Two of these on one shaft drive the two chains of a steel track on a small carrier. A year's need is 160.

- Chain: ISO 606 06B-1, pitch 9.525 mm, rollers 6.35 mm, 5.72 mm between the inner plates. Slats lie 6.5 mm outside the pins.
- The track must run at 16 km/h when the shaft turns at 700 rpm.
- Shaft: hexagon bar, 19 mm across flats. Spacers of 28 mm outside diameter and bearing rings of 24 mm clamp the sprocket from both sides.
- Both sprockets must stand tooth for tooth alike, or the slats go askew.
- Shaft torque reaches 35.5 N m, and one sprocket may have to take all of it.
- It runs in mud and grit, with little oil.

16 km/h at 700 rpm is 381 mm of chain a turn, which is 40 teeth. The tips are 125 mm across and stay 4.5 mm under the slats.

Grit wears the teeth, so I choose C45, hardened to 45 HRC. Laser-cut 5 mm plate gives the outline without gear cutting, and leaves 0.36 mm a side between the chain's plates. The tips are chamfered by 1 mm to lead into the chain.

The bore is a hexagon of 19.2 mm, which takes the torque without key or weld. Its corners have 2 mm round reliefs, because sharp ones may crack in the quench. Four 24 mm windows save weight; 11 mm of rim remains under the teeth.

A hexagon allows six positions, but 60 degrees is 6.67 teeth, so a wrong one puts the pair out of step. Two 6.6 mm holes lie in line with tooth gaps and show the right position; half a turn is 20 teeth and does no harm.

The model, in CadQuery:

```python
"""Track sprocket."""

import math
import cadquery as cq

SLOT_PLAY = 0.2
PITCH = 9.525
ROLLER_D = 6.35
PLATE = 5
HEX = 19
HEX_PLAY = 0.2
HEX_RELIEF = 2
TRACK_TEETH, TRACK_SPROCKET_D = 40, 125
WINDOWS, WINDOW_D, WINDOW_R, TOOLING_D, TOOLING_R = 4, 24, 34, 6.6, 23
TOOTH_EDGE = 1


def pitch_radius(teeth):
    return PITCH / 2 / math.sin(math.pi / teeth)


def turned(profile):
    """A body of revolution about z from its half section (radius, z)."""
    return cq.Workplane("XZ").polyline(profile).close().revolve(360, (0, 0, 0), (0, 1, 0))


def rotated(v, degrees):
    c, s = math.cos(math.radians(degrees)), math.sin(math.radians(degrees))
    return cq.Vector(v.x * c - v.y * s, v.x * s + v.y * c)


def toothed(teeth, tips, play=0):
    """ISO 606 sprocket outline with a gap on +x; play widens the rollers' seats."""
    seat, flank, t, p = 0.505 * ROLLER_D + play, 0.12 * ROLLER_D * (teeth + 2), math.radians(65 - 45 / teeth), pitch_radius(teeth)
    end = cq.Vector(p - seat * math.cos(t), seat * math.sin(t))
    centre = cq.Vector(p - (seat + flank) * math.cos(t), (seat + flank) * math.sin(t))
    turn = math.atan2(centre.y, centre.x) - math.acos((centre.Length ** 2 + (tips / 2) ** 2 - flank ** 2) / (centre.Length * tips))
    tip = cq.Vector(math.cos(turn), math.sin(turn)) * (tips / 2)
    belly = centre + ((end + tip) * 0.5 - centre).normalized() * flank
    flip, step = lambda v: cq.Vector(v.x, -v.y), 360 / teeth
    outline = cq.Workplane("XY").moveTo(tip.x, -tip.y)
    for k in range(teeth):
        for middle, stop in ((flip(belly), flip(end)), (cq.Vector(p - seat, 0), end), (belly, tip),
                             (rotated(cq.Vector(tips / 2, 0), step / 2), rotated(flip(tip), step))):
            outline = outline.threePointArc(rotated(middle, k * step), rotated(stop, k * step))
    return outline.close()


def shaft_holes(windows=0):
    """The holes of a sprocket on the drive shaft; the hexagon's corners are relieved for the quench."""
    holes = (
        cq.Workplane("XY")
        .polygon(6, (HEX + HEX_PLAY) / math.cos(math.pi / 6))
        .extrude(PLATE, both=True)
        .polarArray(HEX / 2 / math.cos(math.pi / 6) - HEX_RELIEF / 4, 0, 360, 6)
        .circle(HEX_RELIEF / 2)
        .extrude(PLATE, both=True)
        .polarArray(TOOLING_R, 0, 360, 2)
        .circle(TOOLING_D / 2)
        .extrude(PLATE, both=True)
    )
    if windows:
        holes = (
            holes.polarArray(WINDOW_R, 180 / windows, 360, windows)
            .circle(WINDOW_D / 2)
            .extrude(PLATE, both=True)
        )
    return holes


teeth = TRACK_TEETH
tips = TRACK_SPROCKET_D
holes = shaft_holes(WINDOWS)

outline, r, t = toothed(teeth, tips, SLOT_PLAY / 2), tips / 2, PLATE
edge = turned([(r - TOOTH_EDGE - 1, t / 2 + 1), (r + 1, t / 2 - TOOTH_EDGE - 1), (r + 1, t / 2 + 1)])
plate = outline.extrude(t / 2, both=True).cut(holes).cut(edge).cut(edge.mirror("XY"))

result = plate
```
